The body that carries a turbomolecular pump also gathers its exhaust gas (chlorine, fluorine, hydrogen bromide) and must stay at about 70 °C, between a 600 W heater band, 280 inside and 26 wide at 134, and water-cooled castings against faces at 89 mm and 17; all heights are above the floor. On it sit the casing (306 bore, 12 M10 threads on 327) at 171, the blade stack (296.2 bore, pressed with 3 kN) at 185, the drag stator (247.8 outside, six M6 on 266) at 165 and the bearing column (124 foot, six M6 on 140) at 100, while a 172 cap closes the foot. Outlet (35 bore, height 49), purge (M14 x 1, 43) and cable connector (26 bore, 46) face 0°, 40° and −40°, eight M12 legs on 296 carry the 75 kg, and 500 are needed a year. Seven M8 on 296 hold the upper casting, four M6 on 220 the lower one and eight M5 on 158 the cap. A skirt of three sheet covers round the two flanges takes 18 M4 screws, and the water valve on its rear cover two more; a temperature sensor (M4, height 115) and an earth screw (M5, 45) sit at 290° and 232°. Angles run anticlockwise, seen from above.

Heat has to reach every exhaust passage from one band and leave through two castings, so the body is a single piece of aluminium 6061, which conducts about ten times better than stainless steel. It is turned from both ends, milled for ports and holes, and nickel plated against the gases.

A waist of 280 mm between two 20 mm flanges seats the heater, 16 mm of metal away from the bore round the drag stator. The waist is 42 mm high, but an M10 x 40 screw with its 6.4 mm head needs 46.4, so 19 mm holes in the lower flange let the casing's screws in from below.

A 48 x 26 mm duct leads from the ring channel down to the outlet. Its 1,120 mm² exceed the 962 mm² of the 35 mm bore. The casing's 4 mm O-ring seals radially in a 3 mm space, a squeeze of 25%, so the joint can be bolted metal to metal. Flats 114 mm from the axis give the port seals plane faces.

CAD program (CadQuery, mm):

```python
"""Base."""

import math
import cadquery as cq

PITCH = {3: 0.5, 4: 0.7, 5: 0.8, 6: 1, 8: 1.25, 10: 1.5, 12: 1.75}
CLEAR = {3: 3.4, 4: 4.5, 5: 5.5, 6: 6.6, 8: 9, 10: 11, 12: 13}
SINK = {5: (10, 5.5), 6: (11, 6.5)}  # counterbores: diameter, depth
SLIP = 0.05
WIDE_SLIP = 0.1
SQUEEZE, GROOVE_WIDTH = 0.25, 1.25  # O-ring grooves, as shares of the cord


class Screws:
    def __init__(self, m, length, r, angles):
        self.m, self.length, self.r, self.angles = m, length, r, angles


def spaced(count, start=0):
    return [start + 360 * k / count for k in range(count)]


PLATE_Z = 5
BASE_Z = 17
DECK_Z = 89
JOINT_Z = 171
THROAT_R = 143
BORE_R = 153
CASING_SCREWS = Screws(10, 40, 163.5, spaced(12))  # hexagon heads: a spanner reaches them behind the skirt
STACK_Z = 185
STATOR_R = 148
NEST = 2
DRAG_R = 124
DRAG_SEAT_Z = 165
DRAG_TOP = 177
DRAG_SCREWS = Screws(6, 16, 133, spaced(6, 15))
COLUMN_Z = 88
COLUMN_FLANGE_T = 10
COLUMN_FOOT_R = 62
COLUMN_SCREWS = Screws(6, 20, 70, spaced(6, 30))
FOOT_T = 8
YOKE_TOP = COLUMN_Z - FOOT_T
FOOT_R, DECK_R, FLAT_R = 120, 175, 114
WAIST_R, WAIST_Z, FLOOR_Z, ROOM_R, BOLT_WAY = 140, (109, 151), 100, 66, 19
CASING_SEAL, CASING_SEAL_Z = (299, 4), 177  # O-rings: bore, cord
CAP_R = 86
CAP_T = 10
CAP_SEAL = (137, 3)
CAP_SCREWS = Screws(5, 12, 79, spaced(8, 22.5))
EARTH_M, EARTH_L, EARTH_A, EARTH_Z = 5, 10, 232, 45
PT100_A = 290
PT100_Z = 115
KF40_BORE_R = 17.5
OUTLET_Z = 49
OUTLET_FLANGE_T = 10
OUTLET_SEAL = (38, 2.5)
DUCT_R, DUCT_L, DUCT_W, DUCT_CORNER, DUCT_Z = 88, 48, 26, 12, 38
OUTLET_SCREWS = Screws(4, 16, 26.5, spaced(4, 45))
PURGE_A = 40
PURGE_Z = 43
PURGE_M = 14
PURGE_PITCH = 1
PURGE_THREAD = 14
PURGE_SEAL = (17, 2)
SOCKET_A = -40
SOCKET_Z = 46
SOCKET_T = 3
SOCKET_BORE = 26
SOCKET_SEAL = (29, 2)
SOCKET_SCREWS = Screws(3, 10, 22, spaced(4, 45))
LEGS = Screws(12, 28, 148, [a + side * 18 for a in spaced(4) for side in (-1, 1)])
PLATE_R = 123
RING_SCREWS = Screws(8, 25, LEGS.r, spaced(8)[1:])
PLATE_SCREWS = Screws(6, 16, 110, spaced(4, 67.5))
TUBE_STUB = 26
PLATE_PORTS = (180, 180)
PLATE_OFFSET = 19
UNION_GRIP = 10
UNION_L = 34
ELBOW_REACH = 16
VALVE_Z = 161
VALVE_ASIDE = 16
VALVE_ROWS = (-5, 5)
RISER_Y = PLATE_R + TUBE_STUB + UNION_L - UNION_GRIP + ELBOW_REACH
RISER_R = math.hypot(PLATE_OFFSET, RISER_Y)
VALVE_A = PLATE_PORTS[1] + math.degrees(math.atan(PLATE_OFFSET / RISER_Y) + math.asin(VALVE_ASIDE / RISER_R))
SKIRT_ROWS = (98, 165)
PANEL_ROWS = (105, 166)
FRONT_COVER = [(a, z) for a in (-38.5, 38.5, 99) for z in SKIRT_ROWS]
REAR_COVER = [(a, z) for a in (111, 142, 218, 249) for z in SKIRT_ROWS]
SIDE_PANEL = [(a, z) for a in (263, 292) for z in PANEL_ROWS]
SKIRT_SCREWS = FRONT_COVER + REAR_COVER + SIDE_PANEL
VALVE_SCREWS = [(VALVE_A, VALVE_Z + row) for row in VALVE_ROWS]  # through the rear cover
SKIRT_M = 4
SKIRT_SCREW_L = 8
FLIP = cq.Location((0, 0, 0), (1, 0, 0), 180)


def polar(r, angles, z=0):
    """Upright places round the axis."""
    return [cq.Location((0, 0, 0), (0, 0, 1), a) * cq.Location((0, -r, z)) for a in angles]


def circle_of(screws, z=0, down=False):
    """Places of a ring of screws; heads point up, or down."""
    return [place * FLIP if down else place for place in polar(screws.r, screws.angles, z)]


def radial(a, r, z):
    """A place whose z points away from the axis and whose y points up."""
    return polar(r, [a], z)[0] * cq.Location((0, 0, 0), (1, 0, 0), 90)


def copies(tool, places):
    """The tool, repeated at each place."""
    return cq.Workplane().newObject([tool.val().moved(place) for place in places])


def tapped_hole(m, thread):
    """A blind tapped hole under z = 0, to be subtracted."""
    core, drilled = m - PITCH[m], thread + 2 * PITCH[m]
    return (
        cq.Workplane("XZ")
        .polyline([(0, -drilled - 0.3 * core), (core / 2, -drilled), (core / 2, -thread),
                   (m / 2, -thread), (m / 2, 0), (0, 0)])
        .close()
        .revolve(360, (0, 0, 0), (0, 1, 0))
    )


def seal_groove(seal):
    """Inner radius, outer radius and depth of a face groove; vacuum draws the ring to the inner wall."""
    bore, cord = seal
    return bore / 2, bore / 2 + GROOVE_WIDTH * cord, (1 - SQUEEZE) * cord


def thread_for(screws, grip):
    """Thread depth for screws that pass through so much."""
    return screws.length - grip + 2 * PITCH[screws.m]


SEAL_ROOT_R, SEAL_HALF = BORE_R - (1 - SQUEEZE) * CASING_SEAL[1], GROOVE_WIDTH * CASING_SEAL[1] / 2
BASE_OUTSIDE = [(FOOT_R, BASE_Z), (FOOT_R, DECK_Z), (DECK_R, DECK_Z), (DECK_R, WAIST_Z[0]), (WAIST_R, WAIST_Z[0]),
                (WAIST_R, WAIST_Z[1]), (DECK_R, WAIST_Z[1]), (DECK_R, JOINT_Z), (BORE_R - WIDE_SLIP, JOINT_Z),
                (BORE_R - WIDE_SLIP, CASING_SEAL_Z - SEAL_HALF), (SEAL_ROOT_R, CASING_SEAL_Z - SEAL_HALF),
                (SEAL_ROOT_R, CASING_SEAL_Z + SEAL_HALF), (BORE_R - WIDE_SLIP, CASING_SEAL_Z + SEAL_HALF),
                (BORE_R - WIDE_SLIP, STACK_Z - NEST), (STATOR_R, STACK_Z - NEST), (STATOR_R, STACK_Z)]
BASE_INSIDE = [(CAP_R + 0.5, BASE_Z), (CAP_R + 0.5, BASE_Z + CAP_T + 0.5), (ROOM_R, BASE_Z + CAP_T + 0.5), (ROOM_R, YOKE_TOP),
               (COLUMN_FOOT_R + SLIP, YOKE_TOP), (COLUMN_FOOT_R + SLIP, FLOOR_Z), (DRAG_R, FLOOR_Z), (DRAG_R, DRAG_SEAT_Z),
               (THROAT_R, DRAG_SEAT_Z), (THROAT_R, STACK_Z)]
CAP_TOP = BASE_INSIDE[1][1]
OUTLET, PURGE, SOCKET = radial(0, FLAT_R, OUTLET_Z), radial(PURGE_A, FLAT_R, PURGE_Z), radial(SOCKET_A, FLAT_R, SOCKET_Z)
PT100 = radial(PT100_A, WAIST_R, PT100_Z)
EARTH = radial(EARTH_A, FOOT_R, EARTH_Z)
FLAT_TOP = DECK_Z - 2
BASE_PORTS = [(OUTLET, KF40_BORE_R, FLAT_R - DUCT_R), (PURGE, (PURGE_M - PURGE_PITCH) / 2, FLAT_R - ROOM_R + 2),
              (SOCKET, SOCKET_BORE / 2, FLAT_R - ROOM_R + 2),
              (PURGE, PURGE_M / 2, PURGE_THREAD + 2)]  # place, radius, depth
BASE_SEALS = [(OUTLET, OUTLET_SEAL), (PURGE, PURGE_SEAL), (SOCKET, SOCKET_SEAL),
              (cq.Location((0, 0, CAP_TOP)) * FLIP, CAP_SEAL)]
BASE_TAPS = [  # places, thread, depth
    (circle_of(DRAG_SCREWS, DRAG_SEAT_Z), DRAG_SCREWS.m, thread_for(DRAG_SCREWS, DRAG_TOP - DRAG_SEAT_Z - SINK[DRAG_SCREWS.m][1])),
    (circle_of(COLUMN_SCREWS, FLOOR_Z), COLUMN_SCREWS.m, thread_for(COLUMN_SCREWS, COLUMN_FLANGE_T)),
    (circle_of(CAP_SCREWS, CAP_TOP, down=True), CAP_SCREWS.m, thread_for(CAP_SCREWS, CAP_T - SINK[CAP_SCREWS.m][1])),
    (circle_of(PLATE_SCREWS, BASE_Z, down=True), PLATE_SCREWS.m, thread_for(PLATE_SCREWS, BASE_Z - PLATE_Z - SINK[PLATE_SCREWS.m][1])),
    ([OUTLET * place for place in circle_of(OUTLET_SCREWS)], OUTLET_SCREWS.m, thread_for(OUTLET_SCREWS, OUTLET_FLANGE_T)),
    ([SOCKET * place for place in circle_of(SOCKET_SCREWS)], SOCKET_SCREWS.m, thread_for(SOCKET_SCREWS, SOCKET_T)),
    ([radial(a, DECK_R, z) for a, z in SKIRT_SCREWS + VALVE_SCREWS], SKIRT_M, SKIRT_SCREW_L + 1),
    ([PT100], 4, 8), ([EARTH], EARTH_M, EARTH_L + 2)]

base = (
    cq.Workplane("XZ")
    .polyline(BASE_OUTSIDE + BASE_INSIDE[::-1])
    .close()
    .revolve(360, (0, 0, 0), (0, 1, 0))
)
base = (
    base.edges("%CIRCLE")
    .filter(lambda e: abs(e.radius() - DRAG_R) < 0.01 and abs(e.Center().z - FLOOR_Z) < 0.01)
    .fillet(3)
)

# flats for the ports
flat = cq.Workplane().box(FOOT_R, FOOT_R - FLAT_R + 1, FLAT_TOP, centered=(True, False, False)).translate((0, -FOOT_R - 1, 0))
for a in (0, PURGE_A, SOCKET_A):
    base = base.cut(flat.rotate((0, 0, 0), (0, 0, 1), a))

# duct from the ring channel to the outlet
duct = (
    cq.Workplane(origin=(0, -DUCT_R, DUCT_Z))
    .rect(DUCT_L, DUCT_W)
    .extrude(FLOOR_Z - DUCT_Z)
    .edges("|Z")
    .fillet(DUCT_CORNER)
)
base = base.cut(duct)

for place, r, depth in BASE_PORTS:
    base = base.cut(copies(cq.Workplane().circle(r).extrude(-depth), [place]))
for place, seal in BASE_SEALS:
    inner, outer, depth = seal_groove(seal)
    base = base.cut(copies(cq.Workplane().circle(outer).circle(inner).extrude(-depth), [place]))
for places, m, thread in BASE_TAPS:
    base = base.cut(copies(tapped_hole(m, thread), places))
for screws, d, z0, z1 in ((LEGS, LEGS.m, DECK_Z, WAIST_Z[0]), (RING_SCREWS, RING_SCREWS.m, DECK_Z, WAIST_Z[0]),
                          (CASING_SCREWS, BOLT_WAY, DECK_Z, WAIST_Z[0]), (CASING_SCREWS, CLEAR[CASING_SCREWS.m], WAIST_Z[1], JOINT_Z)):
    base = base.cut(copies(cq.Workplane().circle(d / 2).extrude(z1 - z0), circle_of(screws, z0)))

result = base
```
